We need the intermediate shaft of the gear that rolls a welding robot's forearm. Measure along its axis from the inner face of the front bearing.

- Bearings: two 698 (8 x 19 x 6), at -6 to 0 and 32 to 38 mm. Don't clamp them endwise.
- Input: a wheel with a 10 mm bore and a hub from 2 to 11 mm. It must turn with the shaft.
- Output: a wheel of 130 teeth, module 1, 20°, profile shift -0.4, from 13 to 25 mm, at a fixed centre distance of 71.5 mm. Ratio 10:1.

The large wheel sees 80 N m at peak, so this shaft carries 8 N m, at up to 470 rpm, in oil. We can't grind teeth after hardening, yet want 0.02 mm of play at the tightest place. 1,000 a year.

Ten to one against 130 teeth means 13 teeth. That few would be undercut, so they get a shift of +0.4, which also cancels the wheel's -0.4 and keeps the centre distance at 71.5 mm.

Pinion and shaft are one piece of 16MnCr5, turned from bar, hobbed and case-hardened, because a 10 mm bore would leave almost nothing under an 11.3 mm root. The journals and wheel seat are ground afterwards. The teeth stay as hobbed; they are cut in five thickness classes and picked to each wheel.

The teeth run from 11 to 30 mm, so their front end is also the shoulder for the input wheel. A 3 mm key drives that wheel: 8 N m at 5 mm radius is 1.6 kN, or about 180 MPa on the keyway's side. The tooth force of 1.31 kN bends the shaft with about 90 MPa, both in the root section and at the keyway's end. The shoulders stand 31.7 mm apart, leaving 0.3 mm of end float.

CAD program (build123d, mm):

```python
"""Roll pinion. Its axis is z; the inner face of the front bearing, the brief's zero, is at z = 48."""

from math import acos, atan2, cos, degrees, hypot, pi, radians, sin, tan
from typing import NamedTuple
from build123d import *

X = Vector(1, 0, 0)
Z = Vector(0, 0, 1)
SIDES = (1, -1)  # the two ends of the keyway


class Gear(NamedTuple):
    module: float
    teeth: int
    shift: float
    start: float
    end: float

    @property
    def radius(self):
        return self.module * self.teeth / 2

    @property
    def tip(self):
        return round(self.module * (self.teeth + 2 + 2 * self.shift), 2)


def at(point, z_dir, x_dir=None):
    return Location(Plane(point, x_dir=x_dir, z_dir=z_dir))


def polar(r, angle, x=0, y=0):
    return (x + r * cos(radians(angle)), y + r * sin(radians(angle)))


LEAD_IN = 0.5
PRESSURE_ANGLE = 20
SEAL_LEAD = (2.25, 5)  # depth and length of the cone that opens a seal's lip, DIN 3760
BACKLASH = 0.04
CHAMBER_FLOOR = 48
CHAMBER_JOINT = 80
ROLL_PINION = Gear(1, 13, 0.4, 59, 78)
ROLL_LAY_PLAY = 0.3  # end float between its two ball bearings
ROLL_LAY_STEPS = [42.5, 8, CHAMBER_FLOOR, 10.02, ROLL_PINION.start, ROLL_PINION.tip, ROLL_PINION.end, 10.8, CHAMBER_JOINT - ROLL_LAY_PLAY, 8, 85.5]
ROLL_KEY = (3, 8, 54, 3.2)


def wrap(circles):
    """The face that a taut band encloses round circles (x, y, r), listed anticlockwise."""
    spans = []
    for (x, y, r), (u, v, s) in zip(circles, [*circles[1:], circles[0]]):
        normal = degrees(atan2(v - y, u - x) - acos((r - s) / hypot(u - x, v - y)))
        spans.append((polar(r, normal, x, y), polar(s, normal, u, v), normal))
    edges = []
    for k, (x, y, r) in enumerate(circles):
        (_, arrive, before), (leave, end, after) = spans[k - 1], spans[k]
        edges += [Edge.make_three_point_arc(arrive, polar(r, before + (after - before) % 360 / 2, x, y), leave), Edge.make_line(leave, end)]
    return Face(Wire(edges))


def outline(points, radius=0):
    face = Face(Wire.make_polygon(points))
    return face.fillet_2d(radius, face.vertices()) if radius else face


def slab(face, start, end):
    """A sketch in x and y, extruded between two heights."""
    return Solid.extrude(Pos(0, 0, start) * face, Z * (end - start))


def contour(steps, inside=False, sharp=None, track=None):
    """Points (r, z) along steps [z, d, z, d, ..., z], with a lead-in on each exposed corner but those of the diameter sharp; an end of the diameter track has a seal's."""
    zs, ds, sign = steps[::2], steps[1::2], -1 if inside else 1
    points = []
    for k, d in enumerate(ds):
        for end, other in ((0, k - 1), (1, k + 1)):
            rise = sign * (d - ds[other]) / 2 if 0 <= other < len(ds) else 9
            size = 0 if d == sharp or rise < 0.75 else LEAD_IN if rise > 1.6 and d > 12 and zs[k + 1] - zs[k] > 1.5 else 0.3
            size, length = SEAL_LEAD if d == track and not 0 <= other < len(ds) else (size, size)
            corner = [(d / 2 - sign * size, zs[k + end]), (d / 2, zs[k + end] + (-length if end else length))]
            points += corner[::-1 if end else 1] if size else corner[:1]
    return points


def section(steps, bore=None, sharp=None, track=None):
    """Points (r, z) round the half section of a turned piece; the bore may be blind."""
    inner = contour(bore, True) if bore else [(0, steps[0]), (0, steps[-1])]
    if bore and bore[0] > steps[0]:
        inner = [(0, steps[0]), (0, bore[0]), (bore[1] / 2, bore[0]), *inner[2:]]
    elif bore and bore[-1] < steps[-1]:
        inner = [*inner[:-2], (bore[-2] / 2, bore[-1]), (0, bore[-1]), (0, steps[-1])]
    return contour(steps, sharp=sharp, track=track) + inner[::-1]


def half_tooth(module, teeth, shift, r, backlash=BACKLASH):
    """Half the angle that an involute tooth spans at radius r, in radians."""
    angle, pitch_r = radians(PRESSURE_ANGLE), module * teeth / 2
    local = acos(min(pitch_r * cos(angle) / r, 1))
    return (module * (pi / 2 + 2 * shift * tan(angle)) - backlash) / (2 * pitch_r) + tan(angle) - angle - tan(local) + local


def toothed(gear):
    """The toothed part of a spur gear; a tooth stands on +x."""
    root, top = gear.radius + gear.module * (gear.shift - 1.25), gear.tip / 2
    radii = [root, (root + top) / 2, top] if gear.teeth > 40 else [root + (top - root) * k / 5 for k in range(6)]
    flanks = [[Vector(polar(r, 360 * k / gear.teeth + side * degrees(half_tooth(*gear[:3], r)))) for r in radii[::-side]] for k in range(gear.teeth) for side in (-1, 1)]
    edges = []
    for flank, following in zip(flanks, [*flanks[1:], flanks[0]]):
        edges += [Edge.make_three_point_arc(*flank) if len(flank) == 3 else Edge.make_spline(flank), Edge.make_line(flank[-1], following[0])]
    return slab(Face(Wire(edges)), gear.start, gear.end)


def gear_body(gear, steps, track=None):
    """The sketch of a gear's hub or shaft, which runs through under its teeth."""
    core = gear.tip / 2 - 2.4 * gear.module
    return Rot(90, 0, 0) * outline([(core if r == gear.tip / 2 else r, z) for r, z in section(steps, sharp=gear.tip, track=track)])


def key_seat(width, length, middle, floor):
    return at((0, 0, middle), X, Z) * slab(wrap([(side * (length - width) / 2, 0, width / 2) for side in SIDES]), floor, floor + width)


with BuildPart() as shaft:
    revolve(gear_body(ROLL_PINION, ROLL_LAY_STEPS))
    add(toothed(ROLL_PINION))
    add([key_seat(*ROLL_KEY)], mode=Mode.SUBTRACT)

result = shaft.part
```
